We need a housing that holds a safety laser scanner behind the window of a vehicle's front cover and screens it from the dusty, cable-filled inside.

Datum: centre of the scanner's foot.
- Scanner: 80 by 80 by 95 high, 0.8 kg, M4 threads on 60 by 60 in its foot. A 5 mm cable leaves its back 14 up, through a grommet for a 12 mm hole.
- Front cover: inner face 44.4 ahead at foot height, leaning back 3° upward. Its window is 136 wide, from 11.5 to 82.5 up.
- Support: four M4 spacers below, 104 across by 30 along, centred on the datum.

Nothing may cut into the view through the window or throw light back at the scanner. 300 a year.

The load is only 0.8 kg, so the housing is a light box open toward the window: 1.5 mm 5052 aluminium, laser cut and bent from one blank. Matt black powder keeps reflections away from the scanner.

Inside it is 138 mm wide, just wider than the window, so its walls stay out of view. Its overall height of 101 mm leaves 3 mm above the scanner. The back stands 44 mm behind the scanner's centre, which leaves 2.5 mm behind the body, and has the 12 mm cable hole.

The floor runs forward to 1 mm short of the cover. The roof is 5.3 mm shorter, because the cover leans back by 101 × tan 3° over the box's height. The sides' front edges slope 3° like the cover and stay 1.3 mm off it; cut square at the roof's length, they would stand up to 6 mm off and let dust in. The floor carries both hole patterns, the scanner's 60 by 60 and the spacers' 104 by 30, so scanner and housing go in as one unit.

The bent walls don't meet: the four long corners are slots 5 mm wide, which would let dust in too. Each is closed outside with 25 mm matt black tape after coating, folded over onto the back and cut flush at the front. The tape spans 7 mm across the corner and holds on 9 mm of each wall.

The model, in CadQuery:

```python
"""Scanner hood. A box that opens toward the window of the front cover, here called the shell; x across the vehicle, y up, z forward.

The origin lies in the middle of the back's outer face, level with the floor's underside: 44 behind the centre of the scanner's foot and 1.5 below it.
"""

from math import radians, tan
import cadquery as cq

AXLE_X = 44  # drive axle, under the middle of the shell
CLEARANCE = 25
CLEAR = {3: 3.4, 4: 4.5, 5: 5.5, 6: 6.6, 8: 9}
SMALL_GROMMET_HOLE = 12
SHELL_L = 688
SHELL_T = 3
DRAFT = 3  # the walls lean in so that the shell leaves its tool
SHELL_FRONT = AXLE_X + SHELL_L / 2
LEAN = tan(radians(DRAFT))
PAN_T = 1.5
FLOOR_Z = CLEARANCE + PAN_T
NOSE_T = 1.5
NOSE_Z_TOP = FLOOR_Z + NOSE_T
SCANNER_X = 339
SCANNER_SCREWS = (60, 60)
HOOD_T, HOOD_BACK, HOOD_W, HOOD_H, HOOD_LEGS, HOOD_LEG_H = 1.5, 44, 141, 101, (30, 104), 25
HOOD_Z = NOSE_Z_TOP + HOOD_LEG_H
SCANNER_Z, SCANNER_LEAD = HOOD_Z + HOOD_T, 14
SIDES = (1, -1)  # left and right, or front and rear


def corners(size):
    return [(a * size[0] / 2, b * size[1] / 2) for a in SIDES for b in SIDES]


def channel(plane, width, left, right, length, t):
    """A sheet with both edges bent up at an inside radius of one thickness, centred on the middle of the back.

    left and right are the heights of the flanges over the sheet's outer face.
    """
    w = width / 2
    return (
        cq.Workplane(plane, origin=(0, HOOD_H / 2, 0))
        .moveTo(-w, left)
        .lineTo(-w, 2 * t)
        .tangentArcPoint((2 * t - w, 0), relative=False)
        .lineTo(w - 2 * t, 0)
        .tangentArcPoint((w, 2 * t), relative=False)
        .lineTo(w, right)
        .lineTo(w - t, right)
        .lineTo(w - t, 2 * t)
        .tangentArcPoint((w - 2 * t, t), relative=False)
        .lineTo(2 * t - w, t)
        .tangentArcPoint((t - w, 2 * t), relative=False)
        .lineTo(t - w, left)
        .close()
        .extrude(length / 2, both=True)
    )


t, edge, low, high = HOOD_T, HOOD_W / 2 - 2 * HOOD_T, 2 * HOOD_T, HOOD_H - 2 * HOOD_T
floor_l = SHELL_FRONT - SHELL_T - 1 - (SCANNER_Z - CLEARANCE) * LEAN - (SCANNER_X - HOOD_BACK) - 2 * t
roof_l = floor_l - HOOD_H * LEAN
side_h = high - low - 4  # tape closes the slots above and below the sides after coating

back = (
    cq.Workplane("XY", origin=(0, HOOD_H / 2, 0))
    .rect(2 * edge, high - low)
    .extrude(t)
    .edges("|Z")
    .chamfer(2)
)

floor_and_roof = (
    channel("YZ", HOOD_H, 2 * t + floor_l, 2 * t + roof_l, 2 * edge - 4, t)
    .edges("|Y")
    .filter(lambda e: e.Center().z > 2 * t)
    .fillet(2)
)

# the front edge leans like the shell
side_view = (
    cq.Workplane("YZ")
    .polyline([
        (low + 2, 0),
        (high - 2, 0),
        (high - 2, 2 * t + roof_l),
        (low + 2, 2 * t + roof_l + side_h * LEAN),
    ])
    .close()
    .extrude(HOOD_W, both=True)
)
sides = (
    channel("XZ", HOOD_W, 2 * t + floor_l, 2 * t + floor_l, side_h, t)
    .intersect(side_view)
    .edges("|X")
    .filter(lambda e: e.Center().z > 2 * t)
    .fillet(2)
)

grommet_hole = (
    cq.Workplane("XY", origin=(0, t + SCANNER_LEAD, 0))
    .circle(SMALL_GROMMET_HOLE / 2)
    .extrude(t)
)
screw_holes = (
    cq.Workplane("XZ", origin=(0, 0, HOOD_BACK))
    .pushPoints([*corners(SCANNER_SCREWS), *corners(HOOD_LEGS[::-1])])
    .circle(CLEAR[4] / 2)
    .extrude(-2 * t)
)

result = back.union(floor_and_roof).union(sides).cut(grommet_hole).cut(screw_holes)
```
